Design a chain sprocket for the roller drives of a sealing machine. Each machine has five, which makes 1500 a year.

The chain is 04C: 6.35 mm pitch, rollers 3.3 mm in diameter, 3.1 mm between the inner plates. The plates are 6 mm high. All stages run 1:1 on 15 teeth.

The shaft is 12 mm, with a 4 x 4 x 12 mm parallel key that begins at the middle plane of the teeth. In some places the sprocket has a shoulder on one side, in others nothing locates it along the shaft. At the tightest place there are 14.4 mm from the middle of the teeth to the next bearing.

Shafts are pushed through 34 mm openings with their sprockets already on. The torque is 3.5 N m in normal running and 6 N m at peak, at up to 122 rpm. The chains are greased once a month, and lint gets in.

Torque has to pass from a key to a very small chain, and the sprocket must stay in line by itself. It is turned from C45 bar, the bore reamed and the teeth milled. The teeth are then hardened, since grease is monthly and lint wears them, and the part is blackened.

Fifteen teeth give a pitch circle of 30.5 mm. The tips are at 33 mm, so the sprocket passes the 34 mm opening. The teeth are 2.8 mm wide, which leaves 0.15 mm to the plates on each side.

The hub is on one side only, 23 mm in diameter and 12 mm long. Midway between its pins a chain plate reaches in to 23.9 mm, so it clears the hub's cylinder by 0.4 mm. The 0.6 mm fillet at the hub's root runs out to 24.2 mm, so a chain that drifts towards the hub touches the fillet after 0.13 mm, which costs 0.02 mm of its side play. Its end is 13.4 mm from the middle of the teeth, 1 mm short of the nearest bearing.

At 6 N m the key carries 1000 N on about 1.5 x 8 mm, or 83 MPa. Opposite the keyway an M4 set screw holds the sprocket along the shaft.

The model, in CadQuery:

```python
"""Sprocket."""

import math
import cadquery as cq

KEYWAYS = {12: (4, 7.8), 14: (5, 9.3)}  # DIN 6885 hubs: width, from the axis to the floor
KEYWAY_R = 0.5
CHAIN_PITCH, TEETH = 6.35, 15
PITCH_R = CHAIN_PITCH / 2 / math.sin(math.pi / TEETH)
SPROCKET_D, TOOTH_W, TOOTH_SEAT, TOOTH_FLANK, SEAT_ANGLE = 33, 2.8, 1.75, 8, 120  # ISO 606
HUB_D = 23
HUB_L = 12
HUB_FILLET = 0.6
HUB_SCREW_Z = 7.4
SHAFT_D = 12


def tooth_gap():
    """The roller's seat and two flanks, about +x."""
    half = math.radians(SEAT_ANGLE / 2)

    def flank(degrees):
        """A point on the upper flank, this far round from the seat."""
        turn = math.radians(degrees)
        out = TOOTH_SEAT + TOOTH_FLANK * (1 - math.cos(turn))
        along = TOOTH_FLANK * math.sin(turn)
        return (
            PITCH_R - out * math.cos(half) + along * math.sin(half),
            out * math.sin(half) + along * math.cos(half),
        )

    foot, middle, tip = flank(0), flank(15), flank(30)
    return (
        cq.Workplane("XY", origin=(0, 0, -TOOTH_W / 2))
        .moveTo(*tip)
        .threePointArc(middle, foot)
        .threePointArc((PITCH_R - TOOTH_SEAT, 0), (foot[0], -foot[1]))
        .threePointArc((middle[0], -middle[1]), (tip[0], -tip[1]))
        .close()
        .extrude(TOOTH_W)
    )


def hub_sprocket(bore):
    # disc and hub, blended at the root
    body = (
        cq.Workplane("XY", origin=(0, 0, -TOOTH_W / 2))
        .circle(SPROCKET_D / 2)
        .extrude(TOOTH_W)
        .faces(">Z")
        .workplane()
        .circle(HUB_D / 2)
        .extrude(HUB_L)
    )
    reach = HUB_D / 2 + 0.5
    root = cq.selectors.BoxSelector(
        (-reach, -reach, TOOTH_W / 2 - 0.1), (reach, reach, TOOTH_W / 2 + 0.1), boundingbox=True
    )
    body = body.edges(root).fillet(HUB_FILLET)

    # fifteen teeth for 04C chain, with a gap on +x
    gap = tooth_gap()
    for k in range(TEETH):
        body = body.cut(gap.rotate((0, 0, 0), (0, 0, 1), k * 360 / TEETH))

    # bore and set screw
    body = body.faces(">Z").workplane(origin=(0, 0, 0)).hole(bore)
    screw = cq.Workplane("YZ", origin=(0, 0, HUB_SCREW_Z)).circle(4 / 2).extrude(-HUB_D)
    body = body.cut(screw)

    if bore in KEYWAYS:
        wide, floor = KEYWAYS[bore]
        keyway = (
            cq.Workplane("XY")
            .box(floor, wide, 30, centered=(False, True, True))
            .edges("|Z and >X")
            .fillet(KEYWAY_R)
        )
        body = body.cut(keyway)
    return body


result = hub_sprocket(SHAFT_D)  # keyed hub 12
```
